A driven robot wheel needs its tyre. The rim is finished cast aluminium, 34 mm wide, 114 mm across at its edges and 115.2 mm in the middle. Twelve raised pads stand on it, each 12 mm round the rim, 16 mm wide and 1.2 mm high.

The axle sits 65 mm above the floor, so the outside must be 130 mm. The robot works out its position from wheel turns and from the distance between the wheels, so the tyre mustn't creep, and its contact should stay near the wheel's middle. It also turns on the spot all day, on clean but dusty mats. The load is up to 340 N, with 6 N m of torque. The rim's outer face is polished and stays visible. Quantity: 3,000 a year.

Creep is the main risk, so the tyre isn't a ring stretched over the rim. It is TPU, injection moulded straight onto the finished wheel, and the melt closes round all twelve pads. The torque of 6 N m is 104 N at the rim. Even if the pads' flanks alone held it, that would be 104 / (12 x 16 x 1.2) = 0.45 MPa.

The tyre is 31 mm wide on a 34 mm rim. This leaves 1.5 mm of bare metal at each side for the mould to close on. It is 7.4 mm thick in the middle and about 6 mm over the pads.

The tread is 0.8 mm lower in radius at its edges than in the middle, where it measures 130 mm. The contact so stays near the middle plane. Edge radii of 3 mm keep the corners from scrubbing as the robot turns.

The model, in FreeCAD:

```python
"""Tyre."""

import math

import FreeCAD as App
import Part
from FreeCAD import Vector

WHEEL_D = 130
WHEEL_W = 34
TYRE_W = 31
TYRE_EDGE_R = 3
RIM_D = 114
RIM_CROWN = 0.6
RIM_T = 3
TYRE_KEYS, TYRE_KEY, TYRE_KEY_DRAFT = 12, (12, 16, 1.2), 2  # wide, long, high: cast on the rim, they lock the tyre to it


def rim_radius(z):
    """The rim is crowned, which is its draft."""
    return RIM_D / 2 + RIM_CROWN * (1 - abs(z) / (WHEEL_W / 2))


def tyre_keys():
    wide, long, high = TYRE_KEY
    outer = rim_radius(0) + high
    inner = outer - (RIM_T + high - 0.5)
    sections = []
    for z in (-long / 2, 0, long / 2):
        d = abs(z) * math.tan(math.radians(TYRE_KEY_DRAFT))
        x0, x1, y = inner + d, outer - d, wide / 2 - d
        sections.append(Part.makePolygon([
            Vector(x0, -y, z), Vector(x1, -y, z), Vector(x1, y, z), Vector(x0, y, z), Vector(x0, -y, z),
        ]))
    key = Part.makeLoft(sections, True, True)
    return [key.rotated(Vector(0, 0, 0), Vector(0, 0, 1), i * 360 / TYRE_KEYS) for i in range(TYRE_KEYS)]


def tyre_ring():
    z, r = TYRE_W / 2, WHEEL_D / 2

    # the tread is an arc through (r - 0.8, -z), (r, 0) and (r - 0.8, z)
    tread_r = (z**2 + 0.8**2) / (2 * 0.8)
    tread_x = r - tread_r

    # the rounded edge touches the side at x and the tread at end
    edge_z = z - TYRE_EDGE_R
    x = tread_x + math.sqrt((tread_r - TYRE_EDGE_R) ** 2 - edge_z**2)
    centre = Vector(x, 0, edge_z)
    out = Vector(x - tread_x, 0, edge_z).normalize()
    end = centre + out * TYRE_EDGE_R
    mid = centre + (out + Vector(0, 0, 1)).normalize() * TYRE_EDGE_R

    points = [
        Vector(x, 0, -z),
        Vector(rim_radius(z), 0, -z),
        Vector(rim_radius(0), 0, 0),
        Vector(rim_radius(z), 0, z),
        Vector(x, 0, z),
    ]
    low_end = Vector(end.x, 0, -end.z)
    low_mid = Vector(mid.x, 0, -mid.z)
    edges = [Part.LineSegment(a, b).toShape() for a, b in zip(points, points[1:])]
    edges += [
        Part.Arc(points[-1], mid, end).toShape(),
        Part.Arc(end, Vector(r, 0, 0), low_end).toShape(),
        Part.Arc(low_end, low_mid, points[0]).toShape(),
    ]
    section = Part.Face(Part.Wire(edges))
    return section.revolve(Vector(0, 0, 0), Vector(0, 0, 1), 360)


tyre = tyre_ring().cut(Part.makeCompound(tyre_keys()))

result = tyre
Part.show(result)
```
